A toy quadcopter carries its battery under the body, and the user takes it out by hand for every charge. We need the holder.

The battery is a soft pouch, 20 wide, 32 long and 7 thick (mm), 8 g, with its leads at the end that faces the opening. It may swell by a tenth of its thickness and must not be pinched or left bare. Take the centre of the body's flat underside as the datum, z up, with the battery going in along -Y and resting between y = -16 and 16. The underside closes the top. It has 1.35 pilot holes for 1.7 × 6 screws at (13.5, 6.8) and (-13.5, -6.8).

A foam pad, 2.1 thick when squeezed, goes behind the battery's inner end and pushes it toward the opening. With a hard landing, count on 2 N that way. The ground is 16 mm below the datum. Volume: 100,000 a year.

The body already closes the top, so I make an open tray in black nylon 6, which draws straight from a mould without slides. Its walls are 0.7 mm. The bay is 20.8 mm wide and 7.8 mm high, which leaves the pouch 0.8 mm to swell, and its mouth flares to guide the battery in. Two ears take the screws.

The latch is part of the floor: a tongue 17 mm long, 13 mm wide and 1 mm thick, cut free by two slits. Its hook stands 1.9 mm above the floor. The battery rides over a ramp on the way in, then rests against a square face, so a push from inside pulls along the tongue and does not open it.

Pressing the hook down by 1.9 mm strains the root by 3 × 1 × 1.9 / (2 × 17²) = 1 %, which nylon stands many times. It takes about 3 N, easy for a finger.

The model, in FreeCAD:

```python
"""Cell tray. Screwed under the hub, it shuts the pouch in on five sides; a spring tongue in its floor shuts the sixth"""

import math

import FreeCAD as App
import Part
from FreeCAD import Vector

LEAD_IN = 1
CELL_W, CELL_L, CELL_T = 20, 32, 7  # 702030 pouch cell with its protection strip
SLIT = 1
BAY_W, BAY_H, BAY_MOUTH, FLARE, FLARE_L, TRAY_DRAFT = CELL_W + 0.8, CELL_T + 0.8, CELL_L / 2 + 1, 1.2, 3, 0.6
TRAY_WALL, TONGUE_T, TONGUE_W, TONGUE_L = 0.7, 1, 13, 17
CATCH_H = 1.9
CATCH_L = 5
EAR_AT, EAR_W, EAR_T = (13.5, 6.8), 4.6, 1
PAD_SQUEEZED = 2.1
BAY_END, TONGUE_ROOT = -CELL_L / 2 - PAD_SQUEEZED, CELL_L / 2 - TONGUE_L
SCREW_HOLE = 2.1
EARS = [(side * EAR_AT[0], side * EAR_AT[1]) for side in (1, -1)]


def rounded_plate(x, y, width, length, depth, radius):
    """A plate centred on x, y that hangs from z = 0, with its upright edges rounded."""
    plate = Part.makeBox(width, length, depth, Vector(x - width / 2, y - length / 2, -depth))
    return plate.makeFillet(radius, [e for e in plate.Edges if e.BoundBox.ZLength > depth / 2])


def prism(points, y, width):
    """An outline in the YZ plane, drawn from y on the bay's floor and extruded to both sides of the middle."""
    outline = [Vector(-width / 2, y + py, -BAY_H + pz) for py, pz in points]
    return Part.Face(Part.makePolygon(outline + outline[:1])).extrude(Vector(width, 0, 0))


def bay(wall, mouth):
    """The room for the cell, or with a wall the tray's outside; it hangs from z = 0 and is flared at the mouth."""
    x = BAY_W / 2 + wall
    half = [(x, BAY_END - wall), (x, BAY_MOUTH - FLARE_L), (x + FLARE * (mouth - BAY_MOUTH + FLARE_L) / FLARE_L, mouth)]
    depth = BAY_H + wall
    corners = [Vector(px, py, 0) for px, py in half + [(-px, py) for px, py in half[::-1]]]
    rim = Part.makePolygon(corners + corners[:1])
    inset = Part.Face(rim).makeOffset2D(-depth * math.tan(math.radians(TRAY_DRAFT)), join=2)
    floor = inset.Faces[0].OuterWire.translated(Vector(0, 0, -depth))
    room = Part.makeLoft([rim, floor], True)
    # the floor's edges, except the one at the mouth
    edges = [e for e in room.Edges if e.CenterOfMass.z < -depth + 0.01 and e.CenterOfMass.y < mouth - 1]
    return room.makeFillet(wall + 0.3, edges)


def tongue(cored):
    """The spring in the tray's floor. Its hook is square toward the cell, which rides over its ramp on the way in."""
    hook = prism(
        [(-TONGUE_L, 0), (-TONGUE_L - 2, -TRAY_WALL), (-TONGUE_L, -TONGUE_T), (CATCH_L, -TONGUE_T), (CATCH_L, -0.3),
         (TONGUE_T, CATCH_H), (0, CATCH_H), (0, 0)],
        CELL_L / 2,
        TONGUE_W,
    )
    top = -BAY_H + CATCH_H
    edges = [e for e in hook.Edges if e.BoundBox.ZMin > top - 0.01 and e.BoundBox.XLength > TONGUE_W / 2]
    hook = hook.makeFillet(0.3, edges)
    if cored:
        core = [(TONGUE_T, -TONGUE_T), (CATCH_L - 0.6, -TONGUE_T), (TONGUE_T, CATCH_H - TONGUE_T)]
        hook = hook.cut(prism(core, CELL_L / 2, TONGUE_W))
    return hook


ears = [
    rounded_plate(x, y, 2 * EAR_AT[0] - BAY_W, EAR_W, EAR_T, 1).cut(
        Part.makeCylinder(SCREW_HOLE / 2, EAR_T + 2, Vector(x, y, -EAR_T - 1))
    )
    for x, y in EARS
]
lead_in = prism([(-LEAD_IN, 0), (0, -0.3), (0, 0)], BAY_MOUTH, BAY_W)  # lead-in on the floor's edge
slits = [
    rounded_plate(side * (TONGUE_W + SLIT) / 2, TONGUE_ROOT + CELL_L / 2, SLIT, CELL_L, BAY_H + TRAY_WALL, 0.4)
    for side in (1, -1)
]
catch_room = Part.makeBox(
    TONGUE_W, CATCH_L, BAY_H + TRAY_WALL, Vector(-TONGUE_W / 2, TONGUE_ROOT + TONGUE_L, -BAY_H - TRAY_WALL)
)

tray = bay(TRAY_WALL, BAY_MOUTH).multiFuse(ears)
tray = tray.cut(bay(0, BAY_MOUTH + CATCH_L + 1))
tray = tray.cut(lead_in)
for slit in slits:
    tray = tray.cut(slit)
tray = tray.cut(catch_room)
tray = tray.fuse(tongue(cored=True)).removeSplitter()

result = tray
Part.show(result)
```
